This part closes the greased gearing of a 3.2 t lever hoist against rain and dust and supports the outer ends of two gear spindles. Seen from the gear side, with the sheave's axis and the side plate's outer face as datum, two 72.1 mm wheels turn about (±44, 0.1) and end 57.6 mm out, followed by a bearing plate, 128 × 40 × 6 mm, whose near face must stand 59.4 mm out; each spindle loads it with an estimated 6.4 kN at the rating and four times that at most. M10 stay bolts pass at (±75, 43) and (0, -65), 5 mm spring pins stand at (-39, -50) and (55, 50), the loose hook pin's head, 21 mm across and 2.2 mm thick, lies on the side plate at (33, 69) and must not escape, the body may be 200 mm wide, and the yearly need is 6,000.

Depth comes straight from the bearing plate: 59.4 + 6 = 65.4 mm inside, so that the plate lies flat on the floor and can be welded there. For a draw this deep I take 2.5 mm DC01 and a plain slot shape with round ends of 37.5 mm radius. They clear the wheels by 1.4 mm, and by about 0.9 mm at their outer ends, where the 11 mm rounding of the crown has begun.

The spindles run true only if the bearing plate lines up with the side plate. The 10.5 mm bolt holes leave 0.5 mm of play on an M10 thread, too much for that, so two 5 mm pins set the cover. Their holes are made after welding, when the bearing seats can serve as the datum.

A shallow emboss in the rim, 2.5 mm high with sides at 30°, covers the hook pin's head with 0.3 mm to spare. It traps the pin without another fastener.

The part in build123d (millimetres):

```python
"""Gear cover."""

from math import radians, tan
from build123d import *

UP = (Align.CENTER, Align.CENTER, Align.MIN)
PLAY = 0.3
PLATE_T, COVER_T, INNER_Z = 6, 2.5, 24
OUTER_Z = INNER_Z + PLATE_T
PLATE = [(89, 55.5, 12), (-37.5, 101.5, 28), (-89, 46, 14), (-89, -23, 42), (0, -84.5, 28), (89, -23, 42)]
STAYS = [(-75, 43), (75, 43), (0, -65)]
STAY_HOLE = 10.5
TOP_PIN = (-33, 69)
TOP_HEAD_D = 21
TOP_HEAD_T = 2.2
COVER_PINS = [(39, -50), (-55, 50)]
COVER_PIN_D = 5
BUSH_FLANGE = 3
COVER_FLANGE = 1.5
GEAR_Z = OUTER_Z + BUSH_FLANGE + PLAY
GEAR_CROWN = 11
FOOT_R = 5
EMBOSS_SLOPE = 30
CENTRES = 44
LOAD_GEAR_W = 38
WHEEL_W = 15.5
SHEAVE_END = GEAR_Z + LOAD_GEAR_W
WHEEL_Z = SHEAVE_END + 0.8
BEARING_Z = WHEEL_Z + WHEEL_W + PLAY + COVER_FLANGE
GEAR_DEPTH, GEAR_ROOM_R = BEARING_Z + PLATE_T - OUTER_Z, 37.5


def outline(corners):
    """A face from corners (x, y) or (x, y, radius)."""
    with BuildSketch() as face:
        with BuildLine():
            Polyline([c[:2] for c in corners], close=True)
        make_face()
        for x, y, r in (c for c in corners if len(c) == 3):
            fillet(face.vertices().sort_by_distance((x, y, 0))[0], r)
    return face.sketch


def turned(profile):
    """A round body about z from corners (r, z)."""
    with BuildPart() as body:
        with BuildSketch(Plane.XZ):
            add(outline(profile))
        revolve()
    return body.part


STAY_HOLES = [(at, STAY_HOLE) for at in STAYS]
GEAR_RIM, COVER_PIN_HOLES = [(-x, y, r) for x, y, r in PLATE[::-1]], [((-x, y), COVER_PIN_D) for x, y in COVER_PINS]


def drilled(blank, holes):
    with BuildPart() as piece:
        add(blank)
        for at, d in holes:
            with Locations(at):
                Hole(d / 2)
    return piece.part


def cover_form(bulge, depth, crown, skin):
    """All that lies under a cover's inner face (skin 0) or its outer face (skin COVER_T)."""
    with BuildPart() as form:
        with Locations((0, 0, -20)):
            Box(300, 300, 20 + skin, align=UP)
        with BuildSketch():
            add(bulge)
            if skin:
                offset(amount=skin)
        extrude(amount=depth + skin)
        fillet(form.edges().group_by(Axis.Z)[-1], crown + skin)
        fillet(form.faces().filter_by(Plane.XY).sort_by(Axis.Z)[1].inner_wires()[0].edges(), FOOT_R - skin)
    return form.part


def gear_cover_form(skin):
    r, height = TOP_HEAD_D / 2 + 1 + skin * tan(radians(EMBOSS_SLOPE / 2)), TOP_HEAD_T + PLAY
    foot = r + height / tan(radians(EMBOSS_SLOPE))
    with BuildSketch() as bulge:
        SlotCenterToCenter(2 * CENTRES, 2 * GEAR_ROOM_R)
    with BuildPart() as form:
        add(cover_form(bulge.sketch, GEAR_DEPTH, GEAR_CROWN, skin))
        with Locations((-TOP_PIN[0], TOP_PIN[1], skin)):  # the emboss that traps the top pin's head
            add(bored([(foot + 2, -1), (foot + 2, 0), (foot, 0, FOOT_R - skin), (r, height, FOOT_R + skin)], 0))
    return form.part


def bored(profile, bore):
    return turned([(bore / 2, profile[0][1]), *profile, (bore / 2, profile[-1][1])])


form = gear_cover_form
rim = GEAR_RIM
holes = COVER_PIN_HOLES

with BuildPart() as shell:
    extrude(outline(rim), 100, both=True)
    add(form(COVER_T), mode=Mode.INTERSECT)
    add(form(0), mode=Mode.SUBTRACT)

result = drilled(shell.part, STAY_HOLES + holes)
```
